The driver of a farm vehicle works brake and accelerator in muddy boots. Each pedal arm is an 8 mm thick steel plate standing on edge, and needs a surface for the foot.

- The same piece serves both pedals: 8,000 a year.
- It sits on a straight edge of the arm, which gives it 50 mm of support lengthwise, and is centred across the arm.
- The pedals' centrelines are 150 mm apart. A boot on one must not catch the other, so leave at least 60 mm between the two surfaces.
- A hard stop puts 500 N on the brake, perhaps all of it at one side edge.
- No sharp corners.

A flat plate, 80 mm across and 60 mm lengthwise, gives a boot enough to find and leaves 70 mm between the two pedals.

Thickness follows from the clumsy stop. With 500 N on one side edge, the plate bends over a 36 mm overhang from the arm: 18 N·m. A section 60 mm wide and 3 mm thick sees 200 MPa, inside the 235 MPa yield of ordinary S235 steel. Over the 50 mm that rest on the arm alone it would be 240 MPa, so such a stop may leave a slight bend. At 2 mm it would see 450 MPa and fold.

The corners have a 10 mm radius, so they don't snag a boot or trouser leg. The piece is laser-cut from S235 tread plate, welded by its flat back to the arm's edge and powder-coated with it. It needs no bends or holes, and it has no left or right.

The tread plate is there for the mud: on a smooth face, a muddy boot can slide off the brake. The raised pattern faces the foot and stands about 1 mm high, so 0.1 mm of powder coat doesn't fill it. The plate is 3 mm thick without the pattern, and the sums above count on those 3 mm alone.

The model, in CadQuery:

```python
"""Pedal pad, of 3 mm tread plate. The raised pattern on its upper face is left out."""

import cadquery as cq

result = cq.Workplane("XY").rect(60, 80).extrude(3).edges("|Z").fillet(10)
```
